The rotor of a thruster turns in sea water at 1,700 rpm, and this is the fixed half of the journal bearing at one end.

- Datum: the floor of its seat in an aluminium ring; distances run toward the motor's middle.
- Seat: 244 mm bore, 18.5 mm deep. Three 4 mm pins stand 3 mm out of the floor, 120° apart on a radius of 118 mm, and fix its angle.
- Journal: chromed steel, 236 mm across, from 5.5 to 18.5.
- A separate thrust ring, 236 mm across, lies inside it from 1.5 to 5.1. It has 24 radial water grooves, 5 mm wide, one in line with each pin; the water must flow on from them along the journal.
- Load: about 190 N from the rotor's weight and magnetic pull.
- Sand comes in with the water; passages must be at least 1.2 mm.
- 300 a year.

The journal's surface runs at 21 m/s with only water between, so the fixed side is phenolic laminate, its outside and bore turned in one chucking.

The ring is 18 mm long, 243.8 mm outside to leave a 0.1 mm bond line, and 236.6 mm inside. That is 0.3 mm of play a side, because laminate swells in water. The load is small: 190 N over 236 x 11 mm is under 0.1 MPa.

Twenty-four milled grooves, 5 mm wide and 2 mm deep, continue those of the thrust ring. They feed each land, about 26 mm wide, with fresh water and flush sand out toward the motor. The wall behind a groove is still 1.6 mm.

Most grooves stop 3.3 mm short of the seat's floor, which leaves a closed rim there. Three run right through and drop over the pins, so no extra slots are needed and all grooves line up.

CAD program (FreeCAD, mm):

```python
"""Fixed bearing: lands with a water groove between each two. Three grooves run right through and drop over the pins; it is bonded in its seat.

Z runs outward along the axis from the thruster's middle. The seat's floor lies at Z = 68.5, and distances from it count down from there.
"""

import FreeCAD as App
import Part
from FreeCAD import Vector

POT_END = 50
JOURNAL_R, JOURNAL_PLAY, RUNNER_END, END_FLOAT = 118, 0.3, 63, 0.4  # room for the laminate to swell
BEARING_R, BEARING_BOND, BEARING_BACK = 122, 0.1, 68.5
THRUST_BORE_R = 106.7
LANDS, GROOVE_WIDTH, GROOVE_DEPTH = 24, 5, 2
GROOVE_END_R, GROOVE_FLOOR = JOURNAL_R + JOURNAL_PLAY + GROOVE_DEPTH - GROOVE_WIDTH / 2, RUNNER_END + END_FLOAT / 2 + GROOVE_DEPTH
BEARING_PINS = 3
BEARING = [
    (BEARING_R - BEARING_BOND - 0.3, POT_END + 0.5),
    (BEARING_R - BEARING_BOND, POT_END + 0.5 + 0.3),
    (BEARING_R - BEARING_BOND, BEARING_BACK - 1),
    (BEARING_R - BEARING_BOND - 1, BEARING_BACK),
    (JOURNAL_R + JOURNAL_PLAY, BEARING_BACK),
    (JOURNAL_R + JOURNAL_PLAY, POT_END + 0.5 + 1),
    (JOURNAL_R + JOURNAL_PLAY + 1, POT_END + 0.5),
]


def figure(corners):
    """The face of an outline, as a half section to revolve about Z."""
    points = [Vector(x, 0, z) for x, z in corners]
    return Part.Face(Part.makePolygon(points + points[:1]))


def water_groove(inner, outer, z, end):
    """A round-ended groove along the radius; its ends' centres lie on the two radii."""
    r = GROOVE_WIDTH / 2
    edges = [
        Part.LineSegment(Vector(inner, -r, z), Vector(outer, -r, z)).toShape(),
        Part.Arc(Vector(outer, -r, z), Vector(outer + r, 0, z), Vector(outer, r, z)).toShape(),
        Part.LineSegment(Vector(outer, r, z), Vector(inner, r, z)).toShape(),
        Part.Arc(Vector(inner, r, z), Vector(inner - r, 0, z), Vector(inner, -r, z)).toShape(),
    ]
    return Part.Face(Part.Wire(edges)).extrude(Vector(0, 0, end - z))


ring = figure(BEARING).revolve(Vector(0, 0, 0), Vector(0, 0, 1), 360)

grooves = []
for i in range(LANDS):
    end = BEARING_BACK if i % (LANDS // BEARING_PINS) == 0 else GROOVE_FLOOR
    groove = water_groove(THRUST_BORE_R, GROOVE_END_R, POT_END, end)
    grooves.append(groove.rotated(Vector(0, 0, 0), Vector(0, 0, 1), i * 360 / LANDS))

result = ring.cut(grooves)
Part.show(result)
```
